Three walls (top, service side, bottom) of a carrier round a 120 x 120 x 38 fan. Between its flanges, |y| up to 16 at their edges, the fan is only a round throat, 119.6 across, and the room beside it is free but for the handle, the plug and the motor's leads to it. Datum: fan centre; x toward the plug, y against the airflow, z up.

- **Guards** close both faces. Their backs are at y = ±23 and their rims leave 131.8 x 124.4 inside. Ledges at y = ±23 face outward, 0.8 deep from x = -65.9, in 18.9 long windows at z = 0 and ±51. One more window each at x = -38, 14.9 long: z = 60.2 to 62.6 at -y, mirrored to the bottom at +y.
- **Plug plate:** back at x = 63.7, with 7 x 7 windows at y = ±13.3, z = 54. It must be backed there against 40 N. Keep |y| < 10 free for the plug from z = 35 to 60.
- **Handle:** 23.4 wide at the top, 28 below z = -18, on 3 mm pins at x = -62.1, z = 50 and 36. Two noses, |y| 8.7 to 11.7, sweep through the top from x = -59 to -49.8 at z = 64, and to -46.8 at z = 60.6. Pull 50 N.
- **Latch bolt:** 12 wide, its tip rising from z = -58 to -54.5, behind x = -63.4.
- Air to 60 °C, flame class V-0; 100,000 a year.

Three walls in one piece keep both hinge pins and the latch's catch in a single moulding, so their distances don't depend on assembly. PC-ABS V0 is tough enough for snap hooks.

It is injection moulded, parted at y = 0, so the pin holes lie in the line of draw. One slide forms the service side and the noses' slots, another the gap between the legs at the plug.

The side wall is 2.1 thick, the bottom 1.6 and the top 2, or 3.4 where it carries the handle. Cheeks 4.2 deep hold the pins: 25 N each on 3 x 4.2 is 2 MPa. The bottom gains 0.7 under the catch, which is the side wall's own edge at z = -56.4.

Six hooks with 0.9 barbs catch the guards' ledges, and a plain tab enters each extra window. The top wall runs on as a tongue, 30 wide, whose two legs back the plug plate. Forked lugs fill its windows' height, so the tongue can neither rise nor sink.

The part in FreeCAD (millimetres):

```python
"""Shell. Top, handle side and bottom in one, open toward the plug plate."""

import math

import FreeCAD as App
import Part
from FreeCAD import Vector

WIDTH, DEPTH, HEIGHT = 136, 50, 128
WALL, PLAY, DRAFT, CORNER = 2, 0.2, 0.5, 2.5
RIM_SIDE, RIM_TOP, RIM_H = 2.1, 1.8, 5
SIDE_X = WIDTH / 2 - RIM_SIDE - PLAY  # outer face of both side walls
SIDE_Y = DEPTH / 2 - WALL - PLAY  # their edges, behind the guards
FLOOR_Z, FLOOR_T = HEIGHT / 2 - RIM_TOP - 0.1, 1.6  # outer face and thickness of the bottom wall
TOP_Y = DEPTH / 2 - RIM_H - PLAY  # edges of the top wall, between the rims
SOLE_T, SOLE_TO = 0.7, -15  # the bottom wall is thicker where it carries the catch
HOOK_PITCH = 51
HOOK_L = 18.5
BARB = 0.9
BARB_PITCH, BARB_L = 47, 8  # barbs stand clear of the stiff corners, so that wall and rim can give
TAB_X, TAB_L, TAB_T = -38, 14.5, 1.1
BRIDGE_Z = 60.6  # underside of the top wall where it carries the handle
TONGUE_FROM, TONGUE_TO, TONGUE_W = -22, 62.7, 30
LUG_Y, LUG_Z, LUG_WINDOW = 13.3, 54, 7
PIVOT = Vector(-62.1, 0, 50)
STOP_R = 14
PIN_D = 3
HANDLE_L = 109
HANDLE_W = 23.4
ARM = 3
END_BAR = 6.5
GRIP_W, GRIP_Z, NECK_Z = 28, -68, -52  # it widens toward the free end, for the finger
NOTCH_X, SLOT_X = -61, -48.5  # the top wall ends between the slots, and in them
TOP_Z = HEIGHT / 2 - PIVOT.z
NOSE_H = TOP_Z + 3.3
CHEEK_Y, CHEEK, EYE_R = HANDLE_W / 2 + 0.3, 4.2, 3.3
BOLT_L = 5.5
BOLT_BITE = 1.6
SLIDER_Z = END_BAR - HANDLE_L
CATCH_Z = PIVOT.z + SLIDER_Z - BOLT_L + BOLT_BITE
PLUG_Z = 46
FAN = 120
DIAGONAL = math.sqrt(0.5)


def span(x0, x1, y0, y1):
    """A rectangle between its edges."""
    return [(x0, y0), (x1, y0), (x1, y1), (x0, y1)]


def outline_xz(points, y=0):
    """A closed outline of (x, z) points."""
    return Part.makePolygon([Vector(x, y, z) for x, z in points + points[:1]])


def outline_yz(points, x):
    """A closed outline of (y, z) points."""
    return Part.makePolygon([Vector(x, y, z) for y, z in points + points[:1]])


def outline_xy(points, z):
    """A closed outline of (x, y) points."""
    return Part.makePolygon([Vector(x, y, z) for x, y in points + points[:1]])


def arc_xz(start, middle, end, y=0):
    """An arc through three (x, z) points."""
    return Part.Arc(*[Vector(x, y, z) for x, z in (start, middle, end)]).toShape()


def drafted(wire, way, taper):
    """The profile extruded with sharp-cornered draft; a positive taper narrows it."""
    end = wire.makeOffset2D(-way.Length * math.tan(math.radians(taper)), 2).Wires[0]
    return Part.makeLoft([wire, end.translated(way)], True, True)


def hooks():
    """The six snap hooks, drawn at +x and turned to the service side below; rubber mounts between fan and guards press the guards' ledges outward against the barbs."""
    catch, tip = DEPTH / 2 - WALL, DEPTH / 2 - PLAY
    hook = Part.makeBox(WALL - PLAY, tip - SIDE_Y + 1, HOOK_L, Vector(SIDE_X - WALL + PLAY, SIDE_Y - 1, -HOOK_L / 2))
    profile = [(SIDE_X, catch), (SIDE_X + BARB, catch), (SIDE_X + BARB, catch + 0.2), (SIDE_X, tip)]
    barb = Part.Face(outline_xy(profile, -BARB_L / 2)).extrude(Vector(0, 0, BARB_L))
    row = hook.fuse(barb)
    for k in (-1, 1):
        row = row.fuse(hook.translated(Vector(0, 0, k * HOOK_PITCH)))
        row = row.fuse(barb.translated(Vector(0, 0, k * BARB_PITCH)))
    return row.fuse(row.mirror(Vector(0, 0, 0), Vector(0, 1, 0)))


def handle_outline(grow, rise=0):
    """Seen from the handle's side, about the pivot."""
    head, grip = HANDLE_W / 2 + grow, GRIP_W / 2 + grow
    half = [(grip, -HANDLE_L - 5), (grip, GRIP_Z + rise), (head, NECK_Z + rise), (head, NOSE_H + 5)]
    return half + [(-y, z) for y, z in reversed(half)]


def handle_bay():
    """The drafted room between the cheeks, and the noses' slots in the top wall."""
    root, under, eye = CHEEK_Y - ARM - 0.6, BRIDGE_Z - 0.5, PIVOT.x + EYE_R + PLAY
    outline = handle_outline(CHEEK_Y - HANDLE_W / 2 + 0.15, rise=2)
    room = drafted(
        outline_yz([(y, PIVOT.z + z) for y, z in outline], -WIDTH / 2),
        Vector(WIDTH / 4, 0, 0),
        DRAFT,
    )
    profile = [  # the slots' ends slope with the noses' path
        (-WIDTH / 2, -HEIGHT / 2), (-SIDE_X, -HEIGHT / 2), (-SIDE_X, CATCH_Z), (eye, CATCH_Z), (eye, under),
        (SLOT_X + 2.6, under), (SLOT_X, HEIGHT / 2), (SLOT_X, HEIGHT / 2 + 2), (-WIDTH / 2, HEIGHT / 2 + 2)]
    side_view = Part.Face(outline_xz(profile, -DEPTH / 2)).extrude(Vector(0, DEPTH, 0))
    profile = [(NOTCH_X, 0.15 - root), (SLOT_X + 3, -root), (SLOT_X + 3, root), (NOTCH_X, root - 0.15)]
    between = Part.Face(outline_xy(profile, under)).extrude(Vector(0, 0, 10))
    return room.common(side_view).cut(between)


def leg_gap():
    """Room for the plug between the tongue's two legs."""
    half = LUG_Y - LUG_WINDOW / 2 + PLAY
    profile = outline_yz(span(-half, half, PLUG_Z, HEIGHT / 2 - WALL - 0.1), FAN / 2)
    return drafted(profile, Vector(8, 0, 0), -1)


left, inner, top, plate = -WIDTH / 2, WALL + 0.1 - SIDE_X, HEIGHT / 2, SIDE_X - WALL
leg, tip, bridge_end = plate - WALL, SIDE_X - 0.3, TAB_X + TAB_L / 2 + 1
low, high = LUG_Z - LUG_WINDOW / 2, LUG_Z + LUG_WINDOW / 2
floor, bend = FLOOR_T - FLOOR_Z, WALL / 2
# the tongue's legs back the plug plate, and their forked lugs fill its windows, so that the tongue's tip can neither rise nor sink
legs = [(leg - 1.5, top - WALL), (leg, top - WALL - 1.5), (leg, low - 1.5), (plate, low - 1.5), (plate, low),
        (tip, low + 0.3), (tip, low + WALL), (plate, low + WALL), (plate, high - WALL), (tip, high - WALL), (tip, high - 0.3),
        (plate, high), (plate, top - 2.5), (TONGUE_TO, top - 1.5), (TONGUE_TO, top)]
bottom_line = [(left, -FLOOR_Z), (plate, -FLOOR_Z), (plate, floor), (inner + bend, floor)]
top_line = [(inner, floor + bend), (inner, BRIDGE_Z), (bridge_end, BRIDGE_Z), (bridge_end + 4, top - WALL), *legs,
            (left + CORNER, top)]
section = Part.Wire([
    Part.makePolygon([Vector(x, 0, z) for x, z in bottom_line]),
    arc_xz((inner + bend, floor),
           (inner + bend * (1 - DIAGONAL), floor + bend * (1 - DIAGONAL)),
           (inner, floor + bend)),
    Part.makePolygon([Vector(x, 0, z) for x, z in top_line]),
    arc_xz((left + CORNER, top),
           (left + CORNER * (1 - DIAGONAL), top - CORNER * (1 - DIAGONAL)),
           (left, top - CORNER)),
    Part.makeLine(Vector(left, 0, top - CORNER), Vector(left, 0, -FLOOR_Z)),
])
shell = drafted(section, Vector(0, -SIDE_Y, 0), DRAFT).fuse(drafted(section, Vector(0, SIDE_Y, 0), DRAFT))

sole = outline_xz([(-SIDE_X, 1 - FLOOR_Z), (-SIDE_X, -FLOOR_Z - SOLE_T), (SOLE_TO - 5, -FLOOR_Z - SOLE_T),
                   (SOLE_TO + 5, 1 - FLOOR_Z)])
shell = shell.fuse(drafted(sole, Vector(0, -TOP_Y, 0), DRAFT).fuse(drafted(sole, Vector(0, TOP_Y, 0), DRAFT)))

for side in (-1, 1):
    # cheek
    y = side * CHEEK_Y
    cheek = outline_xz(span(-SIDE_X, -FAN / 2 - 0.5, CATCH_Z, top - 1), y)
    shell = shell.fuse(drafted(cheek, Vector(0, side * CHEEK, 0), 1))
    # it deepens round the pins, between the fan's flanges
    stop_z = PIVOT.z - STOP_R
    eyes = Part.Wire([
        Part.makeLine(Vector(PIVOT.x, y, top - 1), Vector(PIVOT.x, y, stop_z - EYE_R)),
        arc_xz((PIVOT.x, stop_z - EYE_R),
               (PIVOT.x + EYE_R * DIAGONAL, stop_z - EYE_R * DIAGONAL),
               (PIVOT.x + EYE_R, stop_z), y),
        Part.makeLine(Vector(PIVOT.x + EYE_R, y, stop_z), Vector(PIVOT.x + EYE_R, y, top - 1)),
        Part.makeLine(Vector(PIVOT.x + EYE_R, y, top - 1), Vector(PIVOT.x, y, top - 1)),
    ])
    shell = shell.fuse(drafted(eyes, Vector(0, side * (CHEEK - 0.6), 0), 1))
    # tab: at the top for the outlet guard, at the bottom for the inlet guard
    edge = BRIDGE_Z + 0.25 if side < 0 else 0.25 - FLOOR_Z
    tab = outline_xz(span(TAB_X - TAB_L / 2, TAB_X + TAB_L / 2, edge, edge + TAB_T), side * SIDE_Y)
    shell = shell.fuse(Part.Face(tab).extrude(Vector(0, side * (WALL - 0.1), 0)))
    # room for the guard's rim
    rim = outline_xz(span(left - 1, 0, top - WALL, top + 1), side * TOP_Y)
    shell = shell.cut(drafted(rim, Vector(0, side * RIM_H, 0), -1))
    # relief beside the tongue
    relief = outline_xz(span(TONGUE_FROM, WIDTH / 2, PLUG_Z, top + 1), side * TONGUE_W / 2)
    shell = shell.cut(drafted(relief, Vector(0, side * 10, 0), -1))

# the side wall is set back round the cheeks
setback = 1 - left - SIDE_X
around = Part.makeBox(setback, DEPTH, HEIGHT + 2, Vector(left - 1, -DEPTH / 2, -top - 1))
around = around.cut(Part.makeBox(setback, 2 * TOP_Y, CORNER + 2, Vector(left - 1, -TOP_Y, top - CORNER - 1)))
for y in (CHEEK_Y, -CHEEK_Y - CHEEK):
    around = around.cut(Part.makeBox(setback, CHEEK, HEIGHT, Vector(left - 1, y, -top)))
shell = shell.cut(around)

shell = shell.cut(handle_bay()).cut(leg_gap())
shell = shell.fuse(hooks().rotated(Vector(0, 0, 0), Vector(0, 0, 1), 180))

# pin holes
for z in (PIVOT.z, PIVOT.z - STOP_R):
    pin = Part.makeCylinder(PIN_D / 2, 2 * (CHEEK_Y + CHEEK), Vector(PIVOT.x, -CHEEK_Y - CHEEK, z), Vector(0, 1, 0))
    shell = shell.cut(pin)

result = shell.removeSplitter()
Part.show(result)
```
